A drone's scanner hangs on a square plate that slides in from one side. This part guides and carries the plate's left edge.

Datum: the plate's middle when home.
- Plate: 150 x 150 mm, 5 mm thick. It slides in level and must stop when home.
- The plate's edge has a notch 4.6 mm wide and 2 mm deep, 55 mm from the middle toward the entry. An M4 thumb screw, 12 mm long, has to reach it from outside and lock the plate.
- Above: a 2 mm aluminium cradle with three 3.4 mm holes, 4.9 mm outside the plate's edge, at the middle and 66 mm to each side.
- The operator works under the aircraft and cannot see the entry well.
- Load: 7 kg at three times its weight, 206 N, half of it here.
- Dust and grit. 200 a year.

A straight bar with one groove could be extruded, but 200 short lengths a year would not repay a die, and the closed end and flared mouth need milling anyway. So it is milled from 6061 bar, 13 x 12 mm and 156 mm long.

The groove is 4 mm deep and 5.3 mm high, which gives the 5 mm plate 0.3 mm of play so that grit does not jam it. It stops short of the far end, and that wall is the plate's stop. At the entry the groove opens by 2 mm up and down over 12 mm, so the plate finds its way by feel.

The lip under the plate is 3.5 mm thick. With 103 N spread along it, bending is slight.

Three M3 threads meet the cradle's holes, behind the groove. An M4 thread crosses the bar at the groove's mid-height, 55 mm from the middle, for the thumb screw.

CAD program (CadQuery, mm):

```python
"""Left rail."""

import cadquery as cq

PAYLOAD_SIDE = 150
RAIL, RAIL_GROOVE, RAIL_LIP, RAIL_FLARE = (13, 156, 12), (4, 5.3), 3.2, (12, 2)
RAIL_Y = (RAIL[1] - PAYLOAD_SIDE) / 2
RAIL_SCREW_X, RAIL_SCREW_YS, CATCH_Y = 8.5, (-66, 0, 66), -55
GROOVE_Z = -RAIL_LIP - RAIL_GROOVE[1] / 2


def rail_groove():
    """Its mouth is flared, so that the plate finds it from 2 mm too high or too low."""
    mouth, half = -PAYLOAD_SIDE / 2, RAIL_GROOVE[1] / 2
    flare = [(mouth + RAIL_FLARE[0], half), (mouth, half + RAIL_FLARE[1]), (mouth - 6, half + RAIL_FLARE[1])]
    return (
        cq.Workplane("YZ", origin=(0, 0, GROOVE_Z))
        .slot2D(PAYLOAD_SIDE - 1 + RAIL_GROOVE[1], RAIL_GROOVE[1])
        .extrude(RAIL_GROOVE[0])
        .polyline(flare + [(y, -z) for y, z in reversed(flare)])
        .close()
        .extrude(RAIL_GROOVE[0])
    )


def make_right_rail():
    """A grooved bar, closed at its far end; x from its inner face, z from its top. A thumb screw enters the plate's notch."""
    catch = cq.Workplane("YZ", origin=(0, CATCH_Y, GROOVE_Z)).circle(2).extrude(RAIL[0])
    return (
        cq.Workplane("XY")
        .box(*RAIL, centered=(False, True, False))
        .translate((0, RAIL_Y, -RAIL[2]))
        .cut(rail_groove())
        .faces(">Z")
        .workplane(origin=(0, 0, 0))
        .pushPoints([(RAIL_SCREW_X, y) for y in RAIL_SCREW_YS])
        .hole(3)
        .cut(catch)
    )


result = make_right_rail().mirror("YZ")
```
